- Upper arm of a front wheel's suspension on a slow 1,300 kg vehicle. It links the frame to the steering knuckle.
- Datum: the frame pivot's axis, y outward; mm.
- At the pivot it joins a bushed steel tube, 32 across and 144 long.
- At y = 142 it takes a press-in ball joint, 38 across.
- A coil spring, 60 across and leaning 9°, passes through the arm's plane at y = 71.
- The arm swings about 11° up and down.
- Loads at the ball: in a hard stop the wheel carries about 5 kN, which pushes inward with 5 × 88 / 124 = 3.5 kN. Braking adds 1.8 × 105 / 124 = 1.5 kN along the vehicle.
- Spray, salt and grit.
- 400 a year.

The spring goes right through the middle, so the arm becomes a flat frame round a window. It is laser-cut from 12 mm S355, thick enough to hold the ball joint's press fit without an added boss.

- The window is 74 × 80, centred at y = 73, with 34 mm corners. It leaves 7 beside the spring, and more along the arm, where the spring shifts as the arm swings.
- The root is 136 wide, nearly the tube's whole length, so braking is taken on a broad weld.
- Each leg is about 22 wide at its narrowest. Braking bends it by about 0.75 kN × 40 mm. On 12 × 22² / 6 = 968 mm³ that is 31 MPa.
- Beyond the window the arm tapers to a rounded end round the ball joint.
- The joint's seat is cut undersize and bored after the tube is welded on, so that heat does not spoil the fit.

The model, in FreeCAD:

```python
"""Upper wishbone."""

import math
import FreeCAD as App
import Part
from FreeCAD import Vector

PIVOT_Y = 110
KINGPIN_Y = 252
ARM_T = 12
PIVOT_TUBE = 32


def outline(z, corners):
    """A face through corners (u, v) or (u, v, radius)."""
    points = [Vector(p[0], p[1], z) for p in corners]
    arcs = []
    for i, corner in enumerate(corners):
        p = points[i]
        if len(corner) == 2:
            arcs.append((p,))
            continue
        r = corner[2]
        a = (points[i - 1] - p).normalize()
        b = (points[(i + 1) % len(points)] - p).normalize()
        half_angle = a.getAngle(b) / 2
        setback = r / math.tan(half_angle)
        middle = p + (a + b).normalize() * (r / math.sin(half_angle) - r)
        arcs.append((p + a * setback, middle, p + b * setback))
    edges = []
    for i, arc in enumerate(arcs):
        edges.append(Part.LineSegment(arcs[i - 1][-1], arc[0]).toShape())
        if len(arc) == 3:
            edges.append(Part.Arc(*arc).toShape())
    return Part.Face(Part.Wire(edges))


def pad(z, w, h, r, depth, centre=(0, 0)):
    """A rounded rectangle, extruded from height z."""
    x, y = centre
    corners = [
        (x - w / 2, y - h / 2, r),
        (x + w / 2, y - h / 2, r),
        (x + w / 2, y + h / 2, r),
        (x - w / 2, y + h / 2, r),
    ]
    return outline(z, corners).extrude(Vector(0, 0, depth))


WISHBONE_L = KINGPIN_Y - PIVOT_Y
BALL_SEAT = 38


def wishbone(waist):
    """y runs from the pivot to the ball."""
    half = [(68, PIVOT_TUBE / 2), waist, (22, WISHBONE_L + 29, 22)]
    corners = half + [(-p[0], *p[1:]) for p in reversed(half)]
    body = outline(-ARM_T / 2, corners).extrude(Vector(0, 0, ARM_T))
    seat = Part.makeCylinder(BALL_SEAT / 2, ARM_T, Vector(0, WISHBONE_L, -ARM_T / 2))
    return body.cut(seat)


arm = wishbone((56, 104, 40))
arm = arm.cut(pad(-ARM_T / 2, 74, 80, 34, ARM_T, (0, 73)))  # the spring passes

result = arm
Part.show(result)
```
